This is the rear half of a robotic mower's loose outer body. Datum: on the lawn under the middle of the front axle, y backward, z up.

- Styling gives the outer skin, which ends near y = 331, and its lower edge near z = 40.
- The body's front half meets it at y = 5, above the wheel arches, with tongues 5 mm wide and 3 mm long at x = ±159. A deck lies on top and laps it by 6 mm. Both are joined to it for good.
- The wheels have a radius of 99 mm about z = 99.
- Two charging contacts stand at y = 308, x = ±30, up to z = 190. The station's head, 100 × 30 mm, reaches them from behind at z = 170.
- The castor's wheel, 24 mm wide, reaches y = 307 and z = 64.

A hand must be able to carry the mower here, below the charging opening, and may snatch it up with 120 N. It sees sun, rain and knocks. We need 50,000 a year.

The tail has to take knocks, join its neighbours for good and offer two openings from behind. Polypropylene is tough and welds well, and 50,000 a year pays for an injection mould. It must be a UV-stabilised grade, because plain polypropylene turns brittle in the sun, and the mower hangs from this part. The wall is 3.5 mm.

Both recesses open backward with 1.5° of draft, so the same half of the mould that forms the outside also forms them. The charging recess is 120 × 42 mm at its mouth. At the contacts, where the draft has narrowed it, it leaves the station's head 9 mm at each side, 6 mm above and 4 mm below. It has no floor, because the contacts must show through it.

The grip is 110 mm wide, with its roof at z = 92, and is open below for the fingers. A closed inner end at y = 302 would foul the castor's wheel, so only a 6 mm lip runs round it. Linings 3 mm thick join both recesses to the wall.

The wheel arch has a radius of 104 mm, 5 mm clear of the wheel. Grooves with 0.1 mm of play at each side take the tongues. The 120 N snatch remains to be tested.

The part in CadQuery (millimetres):

```python
"""Body tail. The carrying grip is part of the floating body, so a hand in it works the lift switches."""

import math
import cadquery as cq

AXLE_Z = 99  # also the radius over the lugs
TOP_Y0, TOP_DY, TOP_DX = -180, 45, 40
TOP = [
    (149, 147, 141, 129, 113, 107),
    (164, 163, 158, 147, 138, 136),
    (183, 181, 177, 183, 195, 170),
    (199, 196, 191, 206, 226, 191),
    (210, 207, 200, 213, 235, 200),
    (216, 213, 207, 211, 227, 194),
    (220, 218, 212, 203, 188, 174),
    (222, 220, 217, 210, 173, 158),
    (223, 222, 219, 209, 171, 150),
    (224, 223, 220, 207, 177, 147),
    (224, 222, 216, 203, 179, 147),
    (215, 213, 206, 193, 174, 148),
]
TOP_LINES = [
    ((0, -59), (0, -91), (0, -168)),
    ((13, -58), (17, -89), (33, -165)),
    ((24, -54), (33, -83), (63, -155)),
    ((34, -48), (47, -74), (90, -140)),
    ((43, -39), (58, -62), (117, -122)),
    ((50, -26), (65, -47), (141, -99)),
    ((55, -9), (69, -29), (157, -68)),
    ((58, 11), (71, -7), (163, -31)),
    ((59, 33), (73, 19), (165, 8)),
    ((59, 57), (74, 49), (163, 46)),
    ((58, 84), (74, 82), (149, 82)),
    ((57, 113), (73, 115), (135, 121)),
    ((56, 142), (70, 147), (127, 162)),
    ((54, 169), (65, 176), (116, 199)),
    ((48, 192), (56, 200), (98, 230)),
    ((37, 210), (42, 219), (72, 254)),
    ((20, 222), (23, 231), (38, 269)),
    ((0, 226), (0, 235), (0, 274)),
]
WINDOW, OVAL, RIM = zip(*TOP_LINES)
WALL_LINES = [
    ((0, -175, 138), (0, -179, 126), (0, -185, 110), (0, -183, 77), (0, -181, 25), 5),
    ((38, -171, 139), (39, -175, 127), (41, -182, 112), (39, -180, 78), (37, -177, 25), 5),
    ((73, -160, 141), (77, -166, 129), (79, -172, 115), (75, -169, 79), (72, -164, 25), 5),
    ((104, -144, 144), (111, -153, 134), (113, -157, 117), (108, -152, 78), (104, -146, 25), 5),
    ((130, -125, 148), (139, -136, 140), (140, -138, 102), (136, -132, 65), (133, -128, 25), 2),
    ((150, -102, 164), (158, -113, 152), (161, -114, 90), (159, -110, 55), (157, -107, 25), 0),
    ((163, -73, 194), (167, -79, 181), (169, -79, 102), (168, -77, 63), (167, -75, 25), 0),
    ((168, -34, 211), (171, -34, 205), (171, -34, 107), (171, -34, 64), (171, -33, 25), 0),
    ((170, 8, 215), (173, 8, 209), (173, 8, 108), (173, 8, 65), (173, 8, 25), 0),
    ((167, 54, 203), (171, 59, 191), (171, 59, 110), (171, 59, 65), (171, 58, 25), 0),
    ((153, 95, 179), (170, 103, 157), (171, 105, 103), (171, 105, 61), (170, 105, 25), 0),
    ((142, 129, 176), (152, 132, 152), (161, 132, 94), (152, 130, 55), (149, 127, 25), 0),
    ((137, 169, 181), (145, 170, 153), (146, 169, 102), (138, 168, 57), (131, 165, 25), 4),
    ((130, 217, 189), (140, 220, 164), (136, 218, 123), (133, 218, 66), (123, 212, 25), 6),
    ((112, 261, 201), (122, 266, 177), (118, 265, 145), (114, 263, 77), (107, 257, 25), 6),
    ((83, 295, 209), (90, 302, 183), (89, 303, 151), (84, 298, 84), (81, 294, 25), 6),
    ((44, 317, 212), (48, 325, 184), (48, 327, 152), (45, 322, 88), (44, 319, 25), 6),
    ((0, 323, 213), (0, 331, 184), (0, 333, 152), (0, 328, 89), (0, 325, 25), 6),
]
CREASE, CHEEK, RIDGE, STEP, FOOT, TUCK = zip(*WALL_LINES)
LAST = len(TOP_LINES) - 1
SHELL = 3.5
WALL = 3
SHOULDER_DROP = 7.5
SHOULDER_IN = 14
FINGER_GAP, FINGER_END = 6, 5  # the shoulder dips under the cover's front edge, as far round as this station
CREASE_ROUND = 7
RIDGE_ROUND = 4
BODY_SPLIT_Y = 5  # the moulds have no lifters, so the body is moulded as nose, tail and deck and welded
TONGUE_X, TONGUE_W, TONGUE_L = 159, 5, 3  # locates nose and tail on each other, under the top cover
ARCH_R, ARCH_LOW_R, ARCH_LIP, ARCH_PROUD, ARCH_TIP = 104, 220, 6, 1.3, 4
HEM = [(-200, 39), (-138, 37.5), (-85, 33), (85, 36), (345, 41)]  # lower edge of the body, y and z
PORT, MOUTH_Y = (120, 42, 171, 310), 334  # charging recess in the tail: width, height, middle and inner end
HANDLE, HANDLE_LIP = (110, 100, 42, 302), 6  # likewise the carrying grip under it, which is open below
DOWN = cq.Vector(0, 0, -1)


def blend(values, t):
    """Cubic B-spline through a list of control values; t = 0 lies at the second of them."""
    i = min(max(math.floor(t), 0), len(values) - 4)
    t -= i
    a, b, c, d = values[i:i + 4]
    return (a * (1 - t) ** 3 + b * (3 * t**3 - 6 * t * t + 4) + c * (-3 * t**3 + 3 * t * t + 3 * t + 1) + d * t**3) / 6


def top(x, y):
    """Height of the top surface."""
    rows = [blend([r[1], *r, 2 * r[-1] - r[-2]], abs(x) / TOP_DX) for r in TOP]
    return blend([2 * rows[0] - rows[1], *rows, 2 * rows[-1] - rows[-2]], (y - TOP_Y0) / TOP_DY)


def along(line, u):
    """The point of a line at station u; the line runs on smoothly into its mirror image."""
    points = [cq.Vector(p) for p in line]
    first, last = (cq.Vector(-p.x, p.y, p.z) for p in (points[1], points[-2]))
    return blend([first, *points, last], u)


def outward(line, u):
    way = along(line, u + 0.01) - along(line, u - 0.01)
    return cq.Vector(0 if u in (0, LAST) else way.y, -way.x, 0).normalized()


def on_top(p, drop=0.0):
    return cq.Vector(p.x, p.y, top(p.x, p.y) - drop)


def edge_point(line, u, out=0.0, drop=0.0):
    return on_top(along(line, u) + outward(line, u) * out, drop)


def stations(each=3):
    return [k / each for k in range(LAST * each + 1)]


def chain(*items):
    """A closed wire of curves and points; straight lines bridge what lies between them."""
    ends = [(i.startPoint(), i.endPoint()) if isinstance(i, cq.Edge) else (i, i) for i in items]
    edges = []
    for item, (_, end), (start, _) in zip(items, ends, ends[1:] + ends[:1]):
        edges += [item] if isinstance(item, cq.Edge) else []
        edges += [cq.Edge.makeLine(end, start)] if (start - end).Length > 1e-4 else []
    return cq.Wire.assembleEdges(edges)


def control_spline(p):
    """The clamped, uniform cubic B-spline with these control points, drawn through its knots."""
    knots = [
        p[0],
        (p[1] * 3 + p[2] * 7 + p[3] * 2) / 12,
        *((a + b * 4 + c) / 6 for a, b, c in zip(p[2:-4], p[3:-3], p[4:-2])),
        (p[-2] * 3 + p[-3] * 7 + p[-4] * 2) / 12,
        p[-1],
    ]
    return cq.Edge.makeSpline(
        knots,
        tangents=[(p[1] - p[0]) * 3, (p[-1] - p[-2]) * 3],
        parameters=[float(k) for k in range(len(knots))],
        scale=False,
    )


def wall_net(u):
    """Control points of the body's wall at station u, from under the cover's rim down to the foot."""
    def corner(before, p, after, size):
        a, b = (p + (q - p).normalized() * min((q - p).Length * 0.6, size) for q in (before, after))
        return a, p, b

    dip = FINGER_GAP * (1 - min(abs(u) / FINGER_END, 1) ** 3) ** 2
    edge, rim = edge_point(RIM, u, -SHOULDER_IN, SHOULDER_DROP), edge_point(RIM, u, -3, SHOULDER_DROP + dip)
    crease, cheek, ridge, step, foot = (along(line, u) for line in (CREASE, CHEEK, RIDGE, STEP, FOOT))
    tuck = outward(RIDGE, u) * -blend([TUCK[1], *TUCK, TUCK[-2]], u)
    hollow, low = ridge + (step - ridge) * 0.35 + tuck, step + (foot - step) * 0.24 + tuck * 0.6
    return [edge, rim, *corner(rim, crease, cheek, CREASE_ROUND), cheek, *corner(cheek, ridge, hollow, RIDGE_ROUND), hollow, *corner(hollow, step, low, RIDGE_ROUND), low, foot]


def wall_curve(u, depth, upward=False):
    """The wall's section at station u, depth under the outside."""
    net, ahead, behind = wall_net(u), wall_net(u + 0.01), wall_net(u - 0.01)
    points = []
    for k, p in enumerate(net):
        legs = [(b - a).normalized() for a, b in zip(net[max(k - 1, 0):k + 1], net[max(k, 1):k + 2])]
        run = sum(legs, cq.Vector(0, 0, 0)) / len(legs)
        inward = (ahead[k] - behind[k]).cross(run).normalized() / run.Length
        points.append(p + (DOWN / -inward.z if k == 0 else inward) * depth)
    points = [cq.Vector(0, p.y, p.z) for p in points] if u in (0, LAST) else points
    return control_spline(points[::-1] if upward else points)


def wall_layer(outer, inner):
    """The layer of the wall between two depths."""
    sections = [chain(wall_curve(u, outer), wall_curve(u, inner, upward=True)) for u in stations()]
    return cq.Workplane(obj=cq.Solid.makeLoft(sections))


def arch(grow=0.0):
    """The wheel arch, drawn out along X: a half circle whose ends run out straighter below the axle."""
    r, low = ARCH_R + grow, ARCH_LOW_R + grow
    foot = r - low + math.sqrt(low**2 - AXLE_Z**2)
    turn = math.asin(AXLE_Z / low) / 2
    mid_y, mid_z = r - low + low * math.cos(turn), AXLE_Z - low * math.sin(turn)
    return (
        cq.Workplane("YZ", origin=(-10, 0, 0))
        .moveTo(-foot, 0)
        .lineTo(foot, 0)
        .threePointArc((mid_y, mid_z), (r, AXLE_Z))
        .threePointArc((0, AXLE_Z + r), (-r, AXLE_Z))
        .threePointArc((-mid_y, mid_z), (-foot, 0))
        .close()
        .extrude(210)
    )


def under_body():
    """All that lies under the hem and in the arch."""
    return (
        cq.Workplane("YZ", origin=(-10, 0, 0))
        .polyline([(HEM[-1][0], 0), *HEM[::-1], (HEM[0][0], 0)])
        .close()
        .extrude(210)
        .union(arch())
        .edges("|X")
        .filter(lambda e: 80 < abs(e.Center().y) < ARCH_R and 20 < e.Center().z < 50)
        .fillet(ARCH_TIP)
    )


def nose_side(play=0.0):
    """All that lies ahead of the weld, with the tongue."""
    y, x, w = BODY_SPLIT_Y, TONGUE_X, TONGUE_W / 2 + play
    return (
        cq.Workplane("XY")
        .polyline([(-10, -200), (200, -200), (200, y), (x + w, y), (x + w - 0.3, y + TONGUE_L), (x - w + 0.3, y + TONGUE_L), (x - w, y), (-10, y)])
        .close()
        .extrude(250)
    )


def recess(size, grow, deeper=0.0):
    """The room of a recess in the tail, grown; it narrows from the mouth to its inner end."""
    w, h, z, y = size
    outline = cq.Sketch().rect(w + 2 * grow, h + 2 * grow).vertices().fillet(10 + grow)
    return (
        cq.Workplane("XZ", origin=(0, MOUTH_Y, z))
        .placeSketch(outline)
        .extrude(MOUTH_Y - y + deeper, taper=1.5)
    )


below = under_body()

# round the arch, down to just under the hem
lip = arch(ARCH_LIP).cut(cq.Workplane("XY").box(500, 4 * ARCH_R, 2 * (HEM[2][1] - 3)))

# the left half of the body's wall, with its arch
half_wall = (
    wall_layer(0, SHELL)
    .union(wall_layer(-ARCH_PROUD, SHELL / 2).intersect(lip))
    .cut(below)
)

# linings of the recesses; they end in the middle of the wall
walls = [wall_curve(u, SHELL / 2) for u in stations()]
inside = cq.Solid.makeLoft([
    chain(wall, cq.Vector(wall.startPoint().x, wall.startPoint().y, wall.endPoint().z)) for wall in walls
])
linings = (
    recess(PORT, WALL)
    .union(recess(HANDLE, WALL))
    .intersect(cq.Workplane(obj=inside))
    .cut(below)
)

tail = half_wall.cut(nose_side(0.1)).union(linings)
for room in (recess(PORT, 0, 5), recess(HANDLE, 0, -WALL), recess(HANDLE, -HANDLE_LIP, 5)):
    tail = tail.cut(room)

result = tail.mirror("YZ", union=True)
```
